- Folding arm of a 150 g quadcopter: holds one rotor drive, covered from below.
- Datum: rotor axis; x outward, y to the tail, z up from the cover plate's top; mm.
- Hinge: fixed post at (−78.4, −4.8), 5.8 mm at its foot (z −1.1) and drafted 0.6° a side to 5.54 mm at its top (z 11.3). The eye runs between a thrust ring at z −0.85 and ribs at z 11.7, and folds 110° rearward. The body's stops bear on the arm's sides at y ±6.
- Detent: a sprung tongue 6.55 from the hinge axis, bearing 215° from x, with a 90° groove 0.8 deep. It must press the open arm to its stop and keep the folded arm in.
- Motor: 8.5 × 20, axis y 0, z 5.3, rear end x −30.3; needs air. Two 1 mm leads go through the hinge into the body.
- Drive carrier: lugs at (0, ±11.5), top z 6.3; a 17.9 mm round bell passes upward.
- Cover: four 1.4 × 6 tapping screws, at (0, ±11.5) in tabs 5 mm wide, and at (−40.5, 0) and (−59, 0) in bosses up to z 2.4. Its rim, top z 2, carries the landing leg.
- Loads: 0.75 N lift; 8 N landing at x 10.
- 100,000 a year.

Motor and carrier go in from below, so the arm is an inverted channel, 12 mm wide to meet the stops. It is moulded in ABS and painted, with the bores masked.

- **Stiffness:** landing puts 8 × 88.5 = 708 N mm on the hinge. The 1 mm walls thicken to 1.9 mm at the root. An open channel twists easily, so crossed ribs run through the two screw towers.
- **Eye:** a bore of 6 mm at the bottom, drafted like the post, gives 0.2 mm of play all the way up. Webs tie its sleeve to the outer wall. Two of them are forks that grip the motor leads before they leave by a notch.
- **Detent:** a bump on the eye sits 2° off the groove's middle, which is 0.27 mm at its nose. That makes it bear on one flank only and push the arm to its stop, though the hinge's play lets the eye shift by 0.1 mm. At 0.6° it would be only 0.08 mm off, and could settle on both flanks and hardly press the arm. A smooth swelling meets the tongue when the arm is folded.
- **Motor:** a rib 0.25 mm behind the can keeps it from backing out, and six slots above let air in.

The part in build123d (millimetres):

```python
"""Front left arm."""

import functools
import math
from build123d import *

ROTOR_X, ROTOR_Y = 96, 81
ARM = {  # level: the arm's own z = 0, the top of its cover; turn: the way that it folds; window: the top of its slot in the body; neck, tongue: bearings from the hinge
    "front": dict(rotor=(ROTOR_X, -ROTOR_Y), level=33.5, angle=-32, hinge=(27, -43.5), fold=110, turn=1, rim=-0.8, crank=-66.5, neck=65, eye=(-0.8, 11.6), window=12.1, neck_top=None, tongue=183),
    "rear": dict(rotor=(ROTOR_X, ROTOR_Y), level=3.5, angle=26.5, hinge=(27.5, 39), fold=116, turn=-1, rim=0, crank=-69.5, neck=130, eye=(1.8, 14.5), window=12.7, neck_top=9.4, tongue=180)}
WALL, THIN, DRAFT, RIB_DRAFT, PLAY = 1.1, 1.0, 1.0, 0.6, 0.1
SMALL = dict(d=1.4, length=5, pilot=1.15, depth=4.7, hole=1.6, head=2.7, well=3.0, boss=3.2)  # tapping screws
LONG = dict(SMALL, length=6, depth=5.7)
ARM_W, ARM_H, ARM_EDGE = 12, 11.6, 1.2
POD_R, POD_H, RING_TOP, RING_BORE, LIP_Z = 10.9, 13.6, 16.2, 9.05, 12.6
CRESCENT_R, CRESCENT_X, CRESCENT_H = 8.5, 4.8, 7.6
TAB_Y, TAB_D, TAB_H, POD_RIB = 11.5, 5, 6.3, (6.6, 2.4)  # the rib over each tab: wide at its buried root and at its crest
VENT_X, VENT_Y, VENT_PITCH, VENT = -21.3, 2.5, 7, (4.2, 2.1)
PAD_X = -40.5
ARM_SCREWS = [PAD_X, -59]
TOWER_H = 2.4
COVER_RIM = 2
EYE_R = 6.5
SLEEVE_D = 7.9
EYE_BORE = 6
NOTCH = (3.4, 2.2)
ROOT_WALL, BRACE_Z = 1.9, 4.5  # the walls thicken toward the eye, and braces run down to this height
BUMP_R, BUMP_NOSE, BUMP_FLANK, BUMP_H, BUMP_DRAFT, BUMP_SHORT = 7.65, 0.6, 35, 4, 3, 2  # short: degrees by which it stays off the groove's middle, more than the hinge's play takes up
SWELL_AT, SWELL_D, SWELL_DRAFT, SWELL_PAST = 3.3, 9, 7, 27  # the eye's flank swells off centre; folded, its crest lies past the tongue's middle and keeps the arm in with 0.025 N m
LEAD_D = 1.0
LEAD_R = 4.7
MOTOR_L = 20
MOTOR_X = -10.3
MOTOR_Z = 5.3
MOTOR_STOP = MOTOR_X - MOTOR_L - 0.25
CROWN_FACE = (7.8, 8.2, 8.6)


def tan(degrees):
    return math.tan(math.radians(degrees))


def polar(centre, r, degrees):
    return (centre[0] + r * math.cos(math.radians(degrees)), centre[1] + r * math.sin(math.radians(degrees)))


def to_arm(end, point):
    """A point of the body's plan, in the arm's own."""
    v = (Vector(*point) - Vector(*ARM[end]["rotor"])).rotate(Axis.Z, -ARM[end]["angle"])
    return (v.X, v.Y)


def stud(at, d, z0, z1, draft=RIB_DRAFT):
    """A round boss or core pin, d across at z0, drafted toward z1."""
    h, plane = abs(z1 - z0), Plane((*at, z0), (1, 0, 0), (0, 0, z1 - z0))
    return Solid.make_cone(d / 2, d / 2 - h * tan(draft), h, plane) if draft else Solid.make_cylinder(d / 2, h, plane)


def rounded(points, z, radius):
    plan = Face(Wire.make_polygon([(*p, z) for p in points]))
    return (plan.fillet_2d(radius, plan.vertices()) if radius else plan).outer_wire()


def slab(points, z0, z1, draft=RIB_DRAFT, radius=0):
    """A rib or pocket of this plan at z0, drafted toward z1."""
    prism = Solid.extrude(Face(rounded(points, z0, radius)), (0, 0, z1 - z0))
    sides = [f for f in prism.faces() if abs(f.normal_at().Z) < 0.5]
    return prism.draft(sides, Plane((0, 0, z0), z_dir=(0, 0, z1 - z0)), draft) if draft else prism


def rect(x0, x1, y0, y1):
    return [(x0, y0), (x1, y0), (x1, y1), (x0, y1)]


def tapered(x0, x1, y0, y1, z0, z1, draft=RIB_DRAFT):
    """A straight rib or pocket, of these sizes at z0, drafted toward z1."""
    return slab(rect(x0, x1, y0, y1), z0, z1, draft)


def arm_plan(end, inset=0.0):
    a, half = ARM[end], ARM_W / 2 - inset
    hinge = to_arm(end, a["hinge"])
    neck = polar(hinge, EYE_R - 0.5, a["neck"] - a["angle"])
    slope = math.atan2(ARM_W / 2 - neck[1], a["crank"] - neck[0])
    return [(0, -half), (0, half), (a["crank"] + inset * math.tan(slope / 2), half), (neck[0] + inset * math.sin(slope), neck[1] - inset * math.cos(slope)), (hinge[0], -half)]


def root_room(end, inset):
    a = ARM[end]
    return slab(arm_plan(end, inset), -3, (a["neck_top"] or ARM_H) - inset, DRAFT)


def braces():
    """Crossed ribs through the screws' towers keep the open channel from twisting"""
    run, rise = ARM_SCREWS[0] - ARM_SCREWS[1], ARM_W - 1.4
    half, slant = math.hypot(run, rise) / 2, math.degrees(math.atan2(rise, run))
    return [tapered(-half, half, -WALL / 2, WALL / 2, ARM_H - THIN / 2, BRACE_Z).moved(Pos(x, 0) * Rot(0, 0, s * slant)) for x in ARM_SCREWS for s in (1, -1)]


def arm_room(end, inset):
    """The hollow of beam, pod and crescent."""
    a = ARM[end]
    with BuildPart() as room:
        add(slab(arm_plan(end, inset), a["rim"], ARM_H - inset, DRAFT))
        add(tapered(-100, a["crank"] + 2, -20, 20, 20, -2).cut(root_room(end, inset * ROOT_WALL / THIN)), mode=Mode.SUBTRACT)
        add(stud((0, 0), 2 * (POD_R - 1.1 * inset), a["rim"], LIP_Z))
        add(stud((CRESCENT_X, 0), 2 * (CRESCENT_R - inset), a["rim"], CRESCENT_H - inset, DRAFT))
    return room.part


def eye_place(end, bearing):
    """On the eye's underside, x toward that bearing of the open arm."""
    a = ARM[end]
    return Pos(*to_arm(end, a["hinge"]), a["eye"][0]) * Rot(0, 0, bearing - a["angle"])


def lead_bearing(end):
    return ARM[end]["tongue"] - ARM[end]["turn"] * ARM[end]["fold"] / 2


def lead_notch(end):
    return tapered(SLEEVE_D / 2 + 0.8, SWELL_AT + SWELL_D / 2 + 0.3, -NOTCH[0] / 2, NOTCH[0] / 2, -0.5, NOTCH[1]).moved(eye_place(end, lead_bearing(end)))


def fork_bearings(end):
    return [first_web(end) + 90, lead_bearing(end) - 32]


def first_web(end):
    """The bearing of the web that lies in line with the arm's wall."""
    a = ARM[end]
    return a["angle"] + math.degrees(math.asin((ROOT_WALL / 2 - ARM_W / 2 - to_arm(end, a["hinge"])[1]) / EYE_R))


def eye_webs(end):
    """They tie the sleeve to the eye; two are forks, into which the motor's leads are pressed"""
    low, high = ARM[end]["eye"]
    web = lambda w: tapered(SLEEVE_D / 2 - 0.5, EYE_R - 0.6, -w / 2, w / 2, high - low - THIN / 2, 0)
    fork = web(1.2).cut(tapered(LEAD_R - LEAD_D / 2, LEAD_R + LEAD_D / 2, -1, 1, 0, NOTCH[1], 2))
    return [one.moved(eye_place(end, bearing)) for one, bearing in zip((web(2.2), web(1.2), fork, fork), (first_web(end), first_web(end) - 90, *fork_bearings(end)))]


def bump(end):
    """Its top slopes, to lead the tongue over it as the body is closed"""
    a, run = ARM[end], 3.3
    half, apex = run * tan(BUMP_FLANK), BUMP_R + BUMP_NOSE * (1 / math.sin(math.radians(BUMP_FLANK)) - 1)
    levels = [(apex, 0), (apex - BUMP_H * tan(BUMP_DRAFT), BUMP_H), (apex - 1.3, BUMP_H + 2)]
    wedge = Solid.make_loft([rounded([(x - run, -half), (x, 0), (x - run, half)], z, BUMP_NOSE) for x, z in levels], ruled=True)
    return wedge.moved(eye_place(end, a["tongue"] + a["turn"] * BUMP_SHORT))


def swell(end):
    a = ARM[end]
    return stud((SWELL_AT, 0), SWELL_D, 0, a["eye"][1] - a["eye"][0] - THIN / 2, SWELL_DRAFT).moved(eye_place(end, a["tongue"] - a["turn"] * (a["fold"] - SWELL_PAST)))


def pod_tabs(width, z0, z1, draft=RIB_DRAFT):
    """On both sides of the pod: a straight tab that ends round about its screw."""
    with BuildPart() as tab:
        with BuildSketch(Plane.XY.offset(z0)):
            Polygon(*rect(-width / 2, width / 2, CROWN_FACE[-1], TAB_Y), align=None)
            with Locations((0, TAB_Y)):
                Circle(width / 2)
        extrude(amount=z1 - z0, taper=draft)
    return [tab.part.solid(), tab.part.solid().mirror(Plane.XZ)]


def tab_notches():
    return pod_tabs(TAB_D + 2 * PLAY, -THIN, TAB_H)


def pod_ribs():
    (root, crest), tip = POD_RIB, TAB_Y + SMALL["boss"] / 2
    rib = slab([(-root / 2, POD_R - 2.4), (root / 2, POD_R - 2.4), (crest / 2, tip), (-crest / 2, tip)], TAB_H, POD_H - 0.3, radius=1.2)
    return [rib, rib.mirror(Plane.XZ)]


@functools.cache
def arm_shell(end):
    a = ARM[end]
    hinge, (low, high), rim = to_arm(end, a["hinge"]), a["eye"], a["rim"]
    with BuildPart() as arm:
        add(slab(arm_plan(end), rim, ARM_H, DRAFT))
        fillet([e for e in arm.edges().group_by(Axis.Z)[-1] if e.bounding_box().size.X > 8], ARM_EDGE)
        if a["neck_top"]:  # rear arm only: the neck is stepped above and below, to pass through its slot in the body
            add([tapered(-100, a["crank"], -20, 20, ARM_H + 0.1, a["neck_top"]), tapered(-100, a["crank"], -20, 20, rim - 0.1, low)], mode=Mode.SUBTRACT)
        add(stud(hinge, 2 * EYE_R, low, high, DRAFT))
        add([bump(end), swell(end)])
        with BuildSketch(Plane.XZ):  # pod with its trim ring
            with BuildLine():
                shoulder_r = POD_R - 0.2
                Polyline((RING_BORE + THIN, RING_TOP), (0, RING_TOP), (0, rim), (POD_R, rim), (shoulder_r, POD_H), (shoulder_r - 0.2, POD_H), (shoulder_r - 0.25, POD_H + 0.7))
                ThreePointArc((shoulder_r - 0.25, POD_H + 0.7), (10.2, POD_H + 1.5), (RING_BORE + THIN, RING_TOP))
            make_face()
        revolve(axis=Axis.Z)
        crescent = stud((CRESCENT_X, 0), 2 * CRESCENT_R, rim, CRESCENT_H, DRAFT)
        add([crescent.fillet(0.5, crescent.edges().group_by(Axis.Z)[-1]), *pod_ribs()])
        add([arm_room(end, THIN), stud((0, 0), 2 * RING_BORE + 0.1, LIP_Z - 1, RING_TOP + 1), stud(hinge, 2 * (EYE_R - THIN), low, high - THIN, DRAFT)], mode=Mode.SUBTRACT)
        add([stud(hinge, SLEEVE_D + 0.2, high - THIN / 2, low), *(stud((x, 0), SMALL["boss"], ARM_H - THIN / 2, TOWER_H) for x in ARM_SCREWS)])
        add(Part().fuse(*braces()) & slab(arm_plan(end, 0.3), BRACE_Z - 1, ARM_H, DRAFT))
        add(eye_webs(end))
        add(tapered(MOTOR_STOP - WALL, MOTOR_STOP, 0.6 - ARM_W / 2, ARM_W / 2 - 0.6, ARM_H - THIN / 2, MOTOR_Z + 2.4))  # keeps the motor from backing out of the drive carrier
        if end == "front":  # bears on the cover's rim, over the leg
            add(tapered(POD_R - 0.5, CRESCENT_X + CRESCENT_R - THIN / 2, -WALL / 2, WALL / 2, CRESCENT_H - THIN / 2, COVER_RIM))
        add([stud(hinge, EYE_BORE, low, high + 1), stud(hinge, EYE_BORE + 0.6, low, low + 0.4, 45), lead_notch(end), *tab_notches()], mode=Mode.SUBTRACT)
        add([stud((0, s * TAB_Y), SMALL["pilot"], TAB_H, TAB_H + SMALL["depth"]) for s in (1, -1)] + [stud((x, 0), SMALL["pilot"], TOWER_H, TOWER_H + LONG["depth"]) for x in ARM_SCREWS], mode=Mode.SUBTRACT)
        with BuildSketch(Plane.XY.offset(ARM_H + 0.1)):  # vents over the motor
            with Locations((VENT_X, 0)):
                with GridLocations(VENT_PITCH, 2 * VENT_Y, 3, 2):
                    SlotOverall(*VENT)
        extrude(amount=-THIN - 0.3, mode=Mode.SUBTRACT)
    return arm.part


result = arm_shell('front')
```
